- One ring closes each end of a permanent-magnet rotor, spaces its magnets and gives metal to remove for balancing.
- Datum: end face of the rotor core, which is 27.9 mm outside. The shaft seat is 20.03 mm; at the front a 22 mm shaft collar stands 3 mm from the datum.
- Ten magnets lie on the core, each 30° wide and 3 mm thick, with gaps of 6° between them. They end flush with the core.
- A band is wound over magnets and rings at 33.9 mm diameter.
- Speed up to 6,000 rpm; the rotor warms by up to 80 K. The band carries the magnets' outward pull.
- 200,000 a year.

A steel ring against the magnet ends would short part of their flux, so this one is aluminium. Die-casting in A380 forms the ten fingers in one shot; only the bore is drilled and reamed.

The bore is 20 mm, 0.03 mm tight on the seat. Aluminium grows more than steel, by about 20 × 0.000011 × 80 = 0.018 mm, which still leaves it tight when hot.

The fingers are 1.4 mm wide at the root. The gap between magnets is about 1.5 mm at their inner edge, so each magnet finds its pitch with little play. They reach 2 mm in, taper 4° to enter easily, and also stop the ring from turning. At 2.4 mm deep they stay below the band.

The body is 3 mm thick, which at the front fills the space up to the collar. Its 33.9 mm outside supports the band, and its plain outer face can be drilled for balance anywhere outside the collar.

CAD program (FreeCAD, mm):

```python
"""Balance ring. Its outer face is at z = 0; the datum, the end face of the rotor core, is at z = 3, and the fingers point to +z."""

import math
import FreeCAD as App
import Part
from FreeCAD import Vector

LEAD_IN = 0.4
CAST_DRAFT = 1.5
CORE_DRAFT = 4
FRONT_BEARING = (17, 35, 10, 22.8)
STATOR_BORE = FRONT_BEARING[1] + 0.5  # the rotor goes in and out with both its bearings
POLES = 10
ROTOR_D = STATOR_BORE - 1
BAND_T = 0.3
MAGNET_T = 3
YOKE_D = ROTOR_D - 2 * (BAND_T + MAGNET_T)
YOKE_BORE = 20
BALANCE_D, BALANCE_T = ROTOR_D - 2 * BAND_T, 3
FINGER = (2.4, 1.4, 2)  # deep, wide, long


def half_section(*points):
    """The section of a round piece from (radius, z) corners."""
    corners = [Vector(x, 0, z) for x, z in points]
    return Part.Face(Part.makePolygon(corners + corners[:1]))


def rounded_rectangle(centre, length, width, radius):
    """A wire parallel to XY, with its length along x."""
    x, y = length / 2 - radius, width / 2 - radius
    arcs = []
    for cx, cy, start in ((x, y, 0), (-x, y, 90), (-x, -y, 180), (x, -y, 270)):
        points = []
        for angle in (start, start + 45, start + 90):
            a = math.radians(angle)
            points.append(centre + Vector(cx + radius * math.cos(a), cy + radius * math.sin(a), 0))
        arcs.append((Part.Arc(*points).toShape(), points[0], points[2]))
    edges = []
    for i, (arc, first, last) in enumerate(arcs):
        edges.append(arc)
        edges.append(Part.LineSegment(last, arcs[(i + 1) % 4][1]).toShape())
    return Part.Wire(edges)


narrow = YOKE_BORE
wide = YOKE_BORE

r, mouth = BALANCE_D / 2, YOKE_BORE / 2 + LEAD_IN
section = half_section((mouth, 0), (r, 0), (r - BALANCE_T * math.tan(math.radians(CAST_DRAFT)), BALANCE_T), (mouth, BALANCE_T),
                       (wide / 2, BALANCE_T - mouth + wide / 2), (narrow / 2, mouth - narrow / 2))
ring = section.revolve(Vector(0, 0, 0), Vector(0, 0, 1), 360)

deep, across, length = FINGER
inset = length * math.tan(math.radians(CORE_DRAFT))
foot = Vector((YOKE_D + MAGNET_T) / 2, 0, BALANCE_T)
finger = Part.makeLoft([rounded_rectangle(foot, deep, across, 0.3),
                        rounded_rectangle(foot + Vector(0, 0, length), deep - 2 * inset, across - 2 * inset, 0.3 - inset)],
                       True, True)
fingers = [finger.rotated(Vector(0, 0, 0), Vector(0, 0, 1), (180 + 360 * i) / POLES) for i in range(POLES)]

result = ring.multiFuse(fingers).removeSplitter()
Part.show(result)
```
